Each of two solvent pumps in an instrument needs a cylinder with a closed top. Heights are in mm above the pump's top plate.

- The plate has an M16 × 1 thread, 9 deep. The outlet's direction is set at assembly, then locked.
- The piston seal runs in a 12.7 bore of Ra 0.2. The bush below it starts 6 below the plate's top. The stroke is 40.
- At the top of the stroke the seal reaches 45, and a screw head 7.6 wide reaches 48.
- A steel tube, 6 outside and 3 inside, is welded in sideways at 56. It leads to a valve body whose face is 26 from the cylinder's axis. The torch needs 15 between them.
- Trapped gas must leave with the liquid.
- 25 bar in a fault; organic solvents.
- 1,600 a year.

The outlet must be the highest point inside, or gas would stay and spoil the dose. The roof therefore rises as a shallow cone from 48 mm to a 6 mm riser, which meets the outlet at 56 mm. The cone also clears the piston's screw head by 1.5 mm.

I turn it from 20 mm hexagon bar in 316. The hexagon stays as a 15 mm high cap that takes a spanner and gives the tube a flat to enter. Its face is 10 mm from the axis, which leaves 16 mm for the torch. The tube sits in a 6.1 mm socket, 2.5 mm deep.

The barrel is threaded M16 × 1 to 14 mm above the plate, so a nut can lock it at any angle. At the thread's root the wall is about 1.0 mm: 2.5 MPa × 6.35 / 1.0 = 16 MPa. The mouth flares to 13.7 mm to lead the seal in. Welding can distort the bore, so it is honed afterwards, then passivated.

CAD program (FreeCAD, mm):

```python
"""Cylinder. The top of the pump's plate is at z = 184. The roof rises to the port, which is the highest point inside, so each stroke drives the gas out first. The bore is honed to Ra 0.2 after the tube is welded in."""

import math
import FreeCAD as App
import Part
from FreeCAD import Vector

BORE = 12.7
CYLINDER_Z = (175, 247)
BORE_END = 232
RISER_D = 6
CHECK = (36, 240)
HEX = 20
HEX_CORNERS = 23.1
HEX_CHAMFER = 1
LINK_BORE = 3
LINK_SOCKET = 6.1


def ring(radius, count, start=0):
    return [(radius * math.cos(a), radius * math.sin(a)) for a in (math.radians(start + 360 * k / count) for k in range(count))]


def hexagon(flats, span):
    points = [Vector(x, y, span[0]) for x, y in ring(flats / math.sqrt(3), 6)]
    return Part.Face(Part.makePolygon(points + points[:1])).extrude(Vector(0, 0, span[1] - span[0]))


def turned(profile):
    """A section of (diameter, z) points, turned about z."""
    points = [Vector(d / 2, 0, z) for d, z in profile]
    return Part.Face(Part.makePolygon(points + points[:1])).revolve(Vector(0, 0, 0), Vector(0, 0, 1), 360)


(low, top), slope = CYLINDER_Z, 0.3  # of a drill's point, by its diameter
cylinder = turned([(13.7, low), (14.8, low), (16, low + 0.6), (16, BORE_END), (HEX_CORNERS, BORE_END), (HEX_CORNERS, top - HEX_CHAMFER), (HEX - 0.5, top), (0, top),
                   (0, CHECK[1] - 1 + slope * RISER_D), (RISER_D, CHECK[1] - 1), (RISER_D, BORE_END + slope * (BORE - RISER_D)), (BORE, BORE_END), (BORE, low + 1.5)])
cylinder = cylinder.common(hexagon(HEX, CYLINDER_Z))
cylinder = cylinder.cut(Part.makeCylinder(LINK_SOCKET / 2, HEX / 2 - 7.5, Vector(0, 7.5, CHECK[1]), Vector(0, 1, 0)))
cylinder = cylinder.cut(Part.makeCylinder(LINK_BORE / 2, 7.5 + 0.5, Vector(0, -0.5, CHECK[1]), Vector(0, 1, 0)))

result = cylinder
Part.show(result)
```
